The last gear of a flapping drive is also its crank: it turns at 656 rpm and moves two nylon rods. Heights run forward from the frame's thrust pad.

- Fixed on a 1.5 mm steel shaft, whose head bears on it at 3.8 mm.
- Driven by a 9-tooth nylon pinion 9.45 mm away, from 1.4 to 4.1 mm high; ratio 6 to 1, module 0.3, 20 degrees, pinion shifted +0.35 module. Below 1.4 mm the pinion's wheel, of 7.4 mm radius, must be cleared.
- First rod: eye of 2.6 mm bore, 4.5 mm off the axis, from 4.7 to 5.9 mm high.
- A crank web, from 6.1 to 7.9 mm, carries the second rod. It must be locked for good at a fixed angle. That rod passes 0.2 mm in front of it.
- Torque 12 mN m, 31 at a stall.
- 50,000 a year.

Six to one on a 9-tooth pinion makes 54 teeth. Acetal is the choice because it runs well against nylon, here both the pinion and the first rod, and it can be moulded and then formed by heat.

Toothed rim, hub and crank stud are one injection moulding. The hub is 3.6 mm long and only 3.2 mm across, so it passes beside the neighbouring wheel and grips the shaft over nearly its whole length.

The stud is 2.4 mm thick. At a stall the two rods pull with about 3.5 N each, 0.8 and 4.2 mm from its shoulder: 17 N mm over 1.36 mm³, or 13 MPa in bending. A full-thickness spoke ties it to the hub; elsewhere the disc is thinned to 0.9 mm and has four windows.

Past the rod, the stud has a flat 0.6 mm from its axis, which sets the web's angle. Its end is heat-staked to a conical head within the web's thickness, so nothing touches the second rod.

The model, in build123d:

```python
"""Crank gear. As it is once staked."""

import math
from build123d import *

def sin(degrees):
    return math.sin(math.radians(degrees))


def cos(degrees):
    return math.cos(math.radians(degrees))


def tan(degrees):
    return math.tan(math.radians(degrees))


def polar(radius, degrees, about=(0, 0)):
    return (about[0] + radius * cos(degrees), about[1] + radius * sin(degrees))


END_PLAY = 0.2
TIGHT = 0.05
LEAD_IN, LEAD_IN_FLARE = 0.3, 0.2
LONG_PIN = (1.5, 15, 3.2, 0.6)
MODULE, SHIFT, BACKLASH = 0.3, 0.35, 0.06
PINION_TEETH = 9
CRANK_TEETH = 54
THROW = 4.5
JOURNAL_D, KEY_FLAT = 2.4, 0.6  # the flat's distance from the stud's axis
STAKE_D, STAKE_T = 3.1, 0.35
ROD_T = 1.2
WEB_T = 1.8
CRANK_FACE, CRANK_HUB_D, STUD_SEAT = 1.5, 3.2, 0.7
MIDDLE_FACE = 1.2
WHEEL_GAP = 0.9  # between the two wheels' faces, of which end play and tilt can take 0.7
CRANK_HUB_T = CRANK_FACE + WHEEL_GAP + MIDDLE_FACE
CRANK_RIM_R, CRANK_RECESS, CRANK_WINDOWS = 6.7, 0.6, (4.3, 1.7)
WEB_REAR = WEB_T / 2
ROD_REAR = WEB_REAR + END_PLAY + ROD_T
CRANK_FRONT = ROD_REAR + END_PLAY + STUD_SEAT
UP = (Align.CENTER, Align.CENTER, Align.MIN)
DOWN = (Align.CENTER, Align.CENTER, Align.MAX)


def gear_outline(teeth):
    """Involute teeth of 20 degrees, one of them on X. Pinions are shifted out, and wheels in."""
    shift, backlash = (SHIFT, 0) if teeth == PINION_TEETH else (-SHIFT, BACKLASH)
    pitch = MODULE * teeth / 2
    base, tip, root = pitch * cos(20), pitch + MODULE * (1 + shift), pitch - MODULE * (1.25 - shift)
    involute = lambda r: math.degrees(math.tan(angle := math.acos(min(base / r, 1))) - angle)
    half = lambda r: math.degrees((MODULE * (math.pi / 2 + 2 * shift * tan(20)) - backlash) / (2 * pitch)) + involute(pitch) - involute(r)
    radii = [root + (tip - root) * k / 4 for k in range(5)]
    edges = []
    for k in range(teeth):
        middle, next_middle = 360 * k / teeth, 360 * (k + 1) / teeth
        rising, falling = ([Vector(polar(r, middle + way * half(r))) for r in radii] for way in (-1, 1))
        edges += [Edge.make_spline(rising), Edge.make_line(rising[-1], falling[-1]), Edge.make_spline(falling[::-1]), Edge.make_line(falling[0], polar(root, next_middle - half(root)))]
    return Face(Wire(edges))


def hole(at, diameter, mouth, end):
    """A cored hole along Z, with a lead-in at its mouth."""
    r, way = diameter / 2, math.copysign(LEAD_IN, end - mouth)
    with BuildPart() as pin:
        with BuildSketch(Plane.XZ):
            Polygon((0, mouth), (r + LEAD_IN_FLARE, mouth), (r, mouth + way), (r, end), (0, end), align=None)
        revolve(axis=Axis.Z)
    return Pos(at) * pin.part


def keyed(diameter, flat):
    """The section of the stud's end: a circle with one flat."""
    with BuildSketch() as section:
        Circle(diameter / 2)
        with Locations((flat, 0)):
            Rectangle(diameter, diameter, align=(Align.MIN, Align.CENTER), mode=Mode.SUBTRACT)
    return section.sketch


def stake_head():
    """The head that a hot punch forms on the stud, in the web's countersink. Z = 0 is the back of the web."""
    with BuildPart() as head:
        with Locations((THROW, 0, WEB_T)):
            Cone(JOURNAL_D / 2, STAKE_D / 2, STAKE_T, align=DOWN)
    return head.part


def crank_gear(key_length):
    """Its stud stands on a solid spoke, is the first rod's journal and keys the web. Z = 0 is its front face, 3.8 mm forward of the thrust pad."""
    journal_end = CRANK_FRONT - WEB_REAR
    with BuildPart() as gear:
        extrude(gear_outline(CRANK_TEETH), CRANK_FACE, dir=(0, 0, -1))
        with BuildSketch(Plane.XY.offset(-CRANK_FACE)):
            Circle(CRANK_RIM_R)
            Rectangle(CRANK_RIM_R + 1, CRANK_HUB_D - 0.4, align=(Align.MIN, Align.CENTER), mode=Mode.SUBTRACT)
        extrude(amount=CRANK_RECESS, mode=Mode.SUBTRACT)
        Cylinder(CRANK_HUB_D / 2, CRANK_HUB_T, align=DOWN)
        with PolarLocations(CRANK_WINDOWS[0], 4, start_angle=72, angular_range=288):
            Cylinder(CRANK_WINDOWS[1], CRANK_FACE, align=DOWN, mode=Mode.SUBTRACT)
        with Locations((THROW, 0)):
            Cylinder(JOURNAL_D / 2 + 0.5, STUD_SEAT, align=UP)
            Cylinder(JOURNAL_D / 2, journal_end, align=UP)
        extrude(Pos(THROW, 0, journal_end) * keyed(JOURNAL_D, KEY_FLAT), key_length)
        add(hole((0, 0), LONG_PIN[0] - TIGHT, 0, -CRANK_HUB_T), mode=Mode.SUBTRACT)
    return gear.part


with BuildPart() as gear:
    add(crank_gear(WEB_T - STAKE_T))
    with Locations((0, 0, CRANK_FRONT - WEB_REAR)):
        add(stake_head())

result = gear.part
```
